Between a balancing cylinder and its foot pin there is a plate; design it. The cylinder's rear cap is 220 mm square with four M16 threads on a 175 mm square and a central spigot, nominally 75 mm in diameter but made 0.15 mm under that, and 6 mm long. The cap must lie flat and centred on the plate. On the other side two lugs, 15 mm thick and 90 mm long, will be welded 62 mm apart about the same centre. They lead to the pin. The cylinder pulls with up to 21 kN, away from the pin, and the pull varies at each lift of a manipulator in a dusty hall. Production is 150 a year.

Four screws pull near the corners and two lugs pull back near the middle, so the plate bends between them. I take S235, laser-cut 220 mm square to match the cap, 12 mm thick, with 8 mm corners and four 17.5 mm holes.

The spigot needs a seat. A milled recess, 75 mm across and 6.5 mm deep, centres it with 0.15 mm of play and leaves 0.5 mm under its end, so the cap bears on the plate's face and not on the spigot. A 0.5 mm chamfer leads it in.

The recess leaves a floor of 5.5 mm, and this is the weakest section. Each side carries 10.5 kN over 49 mm from screw to lug centre, about 515 N m. The section there has some 3,840 mm³, which gives 134 MPa. A hole right through would be simpler to cut, but would take away that floor.

The part in CadQuery (millimetres):

```python
"""Cylinder plate."""

import cadquery as cq

CLEAR = {4: 4.5, 5: 5.5, 6: 6.6, 8: 9, 10: 11, 12: 13.5, 16: 17.5, 20: 21}
EDGE = 0.5
CYL_SIDE = 220
CYL_TIES = 175
CYL_PLATE_T = 12
CYL_SPIGOT, CYL_RECESS = (75, 6), 6.5  # ISO 15552: B and VA of the rear cap's centring spigot, and the depth of its recess in the plate

plate = (
    cq.Workplane("XY")
    .box(CYL_SIDE, CYL_SIDE, CYL_PLATE_T, centered=(True, True, False))
    .edges("|Z")
    .fillet(8)
    .faces(">Z")
    .workplane(origin=(0, 0, CYL_PLATE_T))
    .rarray(CYL_TIES, CYL_TIES, 2, 2)
    .hole(CLEAR[16])
    .faces(">Z")
    .workplane(origin=(0, 0, CYL_PLATE_T))
    .hole(CYL_SPIGOT[0], CYL_RECESS)  # centres the cylinder, whose cap then lies flat on the plate
    .faces(">Z")
    .edges("%CIRCLE")
    .edges(cq.selectors.RadiusNthSelector(-1))
    .chamfer(EDGE)
)

result = plate
```
